- Steering arm of a micro servo in a model crawler; at stall, a rock loads it with 18.6 N at the link, in either direction.
- Datum: underside of the arm's hub, z = 0, on the output axis. The servo's collar lies 0.2 mm below.
- Shaft: 28-tooth spline, 2.96 mm over the tips and 2.66 at the roots, slightly tapered; its end is at z = 2.75.
- Retaining screw: M1.4 x 4, head 2.2 x 1.25 mm, into the shaft's end with at least 2.5 mm of thread. The head must not stand proud.
- Link: M1.4 thread parallel to the shaft, 7.8 mm from it, seating face at z = 6.7.
- Owners remove and refit it. Wet grit is normal.
- 5,000 a year.

A repairable arm needs a spline that survives refitting, so it is 7075-T6 aluminium, milled and then anodised against wet grit.

The hub is 5.4 mm across and high. The arm tapers from it to a 2.6 mm boss and is 2.3 mm thick. Where it leaves the hub it is 4.5 mm wide, so stall gives 18.6 × 5.1 / 7.8 = about 12 MPa. The boss rises 1.3 mm to bring the link's face to 6.7 mm, and gives its thread 3.6 mm of depth.

The spline is broached 2.05 mm deep. Above it a relief, 3.1 mm across and 0.7 high, lets the broach run out and its chips fall off.

The screw head sits in a counterbore 1.5 mm deep, below the surface. The web under it is 1.15 mm thick, which leaves 2.85 mm of screw in the shaft.

The part in FreeCAD (millimetres):

```python
"""Horn."""

import math
import FreeCAD as App
import Part
from FreeCAD import Vector

BOTTOM_H, BODY_H = 3, 6.3
BREAK = 0.1
PILOT_H = 0.35
TOP_DECK = 7.55
COLLAR_H = 0.6
OUTPUT_GEAR = (3.1, 5.35)


def polar(r, angle, origin=(0, 0)):
    return Vector(origin[0] + r * math.cos(math.radians(angle)), origin[1] + r * math.sin(math.radians(angle)), 0)


SPLINE_TEETH, SPLINE_TIP_D, SPLINE_ROOT_D, SPLINE_LAND = 28, 2.96, 2.66, 0.05  # 28-tooth servo spline
SOCKET_PILOT_D, SOCKET_RELIEF_D, SOCKET_RELIEF_H = 2.65, 3.1, 0.7  # the broach runs out into the relief, where its chips fall off
SHAFT_TOP = 7.65
HORN_REACH = 7.8
HORN_GAP = 0.2
HUB_D, HUB_H, HUB_CHAMFER, ARM_T = 5.4, 5.4, 0.2, 2.3
BOSS_D, BOSS_H = 2.6, 1.3
HORN_SINK_D, HORN_SINK = 2.7, 1.5
HORN_SCREW_D = 1.4
HORN_SCREW_CLEAR = 1.5
Z_BOTTOM = 3.9
Z_BODY = Z_BOTTOM + BOTTOM_H
Z_COVER = Z_BODY + BODY_H
Z_DECK = Z_COVER + PILOT_H
Z_SHAFT = Z_DECK + OUTPUT_GEAR[0]
Z_HORN = Z_COVER + TOP_DECK + COLLAR_H + HORN_GAP
HORN_SOCKET = Z_SHAFT + SHAFT_TOP - Z_HORN
SOCKET_SPLINE_H = HORN_SOCKET - SOCKET_RELIEF_H


def arm_plan():
    """The hub and boss circles joined by their outer tangents."""
    tip = (HORN_REACH, 0)
    hub_r, boss_r = HUB_D / 2, BOSS_D / 2
    normal = math.degrees(math.acos((hub_r - boss_r) / HORN_REACH))
    a, b = polar(hub_r, normal), polar(hub_r, -normal)
    c, d = polar(boss_r, -normal, tip), polar(boss_r, normal, tip)
    outline = Part.Wire([
        Part.Arc(a, polar(hub_r, 180), b).toShape(),
        Part.LineSegment(b, c).toShape(),
        Part.Arc(c, polar(boss_r, 0, tip), d).toShape(),
        Part.LineSegment(d, a).toShape(),
    ])
    return Part.Face(outline)


def spline_points():
    """Straight-flanked serration, with a tooth at angle 0."""
    tip, root, pitch = SPLINE_TIP_D / 2, SPLINE_ROOT_D / 2, 360 / SPLINE_TEETH
    land = math.degrees(SPLINE_LAND / SPLINE_TIP_D)
    tooth = [(root, land - pitch / 2), (tip, -land), (tip, land), (root, pitch / 2 - land)]
    return [polar(r, angle + k * pitch) for k in range(SPLINE_TEETH) for r, angle in tooth]


def level_edges(shape, z):
    """The edges that lie in the plane at height z."""
    return [e for e in shape.Edges
            if abs(e.BoundBox.ZMin - z) < 1e-3 and abs(e.BoundBox.ZMax - z) < 1e-3]


def make_horn():
    down = Vector(0, 0, -1)

    arm = arm_plan().extrude(Vector(0, 0, ARM_T))
    arm.translate(Vector(0, 0, HUB_H - ARM_T))
    arm = arm.makeChamfer(BREAK, level_edges(arm, HUB_H) + level_edges(arm, HUB_H - ARM_T))

    hub = Part.makeCylinder(HUB_D / 2, HUB_H - BREAK)
    hub = hub.makeChamfer(HUB_CHAMFER, level_edges(hub, 0))

    boss = Part.makeCylinder(BOSS_D / 2, BOSS_H + 2 * BREAK, Vector(HORN_REACH, 0, HUB_H - 2 * BREAK))
    boss = boss.makeChamfer(BREAK, level_edges(boss, HUB_H + BOSS_H))

    horn = arm.fuse(hub).fuse(boss)

    # thread M1.4 for the link's ball
    horn = horn.cut(Part.makeCylinder(HORN_SCREW_D / 2, HUB_H + BOSS_H, Vector(HORN_REACH, 0, 0)))
    sink_r = HORN_SCREW_D / 2 + BREAK
    horn = horn.cut(Part.makeCone(sink_r, 0, sink_r, Vector(HORN_REACH, 0, HUB_H + BOSS_H), down))

    horn = horn.cut(Part.makeCylinder(HORN_SCREW_CLEAR / 2, HUB_H))
    horn = horn.cut(Part.makeCylinder(HORN_SINK_D / 2, HORN_SINK, Vector(0, 0, HUB_H), down))
    horn = horn.cut(Part.makeCone(HORN_SINK_D / 2 + BREAK, HORN_SINK_D / 2 - BREAK, 2 * BREAK,
                                  Vector(0, 0, HUB_H), down))

    # spline socket with a lead-in and a relief
    horn = horn.cut(Part.makeCylinder(SOCKET_PILOT_D / 2, HORN_SOCKET))
    horn = horn.cut(Part.makeCylinder(SOCKET_RELIEF_D / 2, SOCKET_RELIEF_H, Vector(0, 0, HORN_SOCKET), down))
    points = spline_points()
    spline = Part.Face(Part.makePolygon(points + points[:1]))
    horn = horn.cut(spline.extrude(Vector(0, 0, SOCKET_SPLINE_H)))
    horn = horn.cut(Part.makeCone(SPLINE_TIP_D / 2 + BREAK, SPLINE_TIP_D / 2 - 2 * BREAK, 3 * BREAK))
    return horn.removeSplitter()


result = make_horn()
Part.show(result)
```
